A ball bearing at the front of a robot's forearm locates a drive shaft lengthwise. This part presses the bearing's outer ring against its shoulder when the forearm is bolted to the wrist housing.

Datum: the shoulder in the housing's 47 mm bore.
- Bearing 25 x 47 x 12, from 0 to 12 mm. Only its outer ring, from 40 mm diameter outward, may be touched.
- End of the forearm's spigot: at 105 mm. Shims of 0.2 to 0.8 mm are added there to give a nip of up to 0.02 mm.
- Shaft turning inside: 28 mm diameter.
- The housing is cast aluminium. The nip must survive 0 to 40 °C.
- Thrust from the gears: about 40 N.
- 400 a year.

The nip is only 0.02 mm, so expansion chooses the material. A steel spacer in the aluminium housing would fall behind by about 10 × 10⁻⁶ × 92.5 × 20 = 0.02 mm between 20 and 40 °C, and the bearing would come loose. In 6061 aluminium the spacer grows with its housing.

The space between bearing and spigot is 105 - 12 = 93 mm. A length of 92.5 mm leaves 0.5 mm, the middle of the shim range, to make up the tolerances of all three parts. The length is held within 0.05 mm.

The part is turned from tube whose 42 mm bore stays. That bore keeps off the bearing's seal and clears the shaft by 7 mm. The outside is 46.9 mm, so it slides down the 47 mm bore, and both edges are chamfered. The drawing must hold this diameter to +0/-0.1 mm: the general tolerance of ±0.3 mm would let it come out at 47.2 mm, too big to enter.

The model, in FreeCAD:

```python
"""Bearing spacer. z = 0 is its end at the shims, 104.5 mm from the shoulder in the housing; z runs toward the bearing."""

import FreeCAD as App
import Part
from FreeCAD import Vector

SPACER_L = 92.5
SPACER = [(21, 0), (23, 0), (23.45, 0.45), (23.45, SPACER_L - 0.45), (23, SPACER_L), (21, SPACER_L)]


def turned(section):
    """A round body about the z axis, from its half section: corners (r, z)."""
    points = [Vector(r, 0, z) for r, z in section]
    half = Part.Face(Part.makePolygon(points + points[:1]))
    return half.revolve(Vector(0, 0, 0), Vector(0, 0, 1), 360)


spacer = turned(SPACER)

result = spacer
Part.show(result)
```
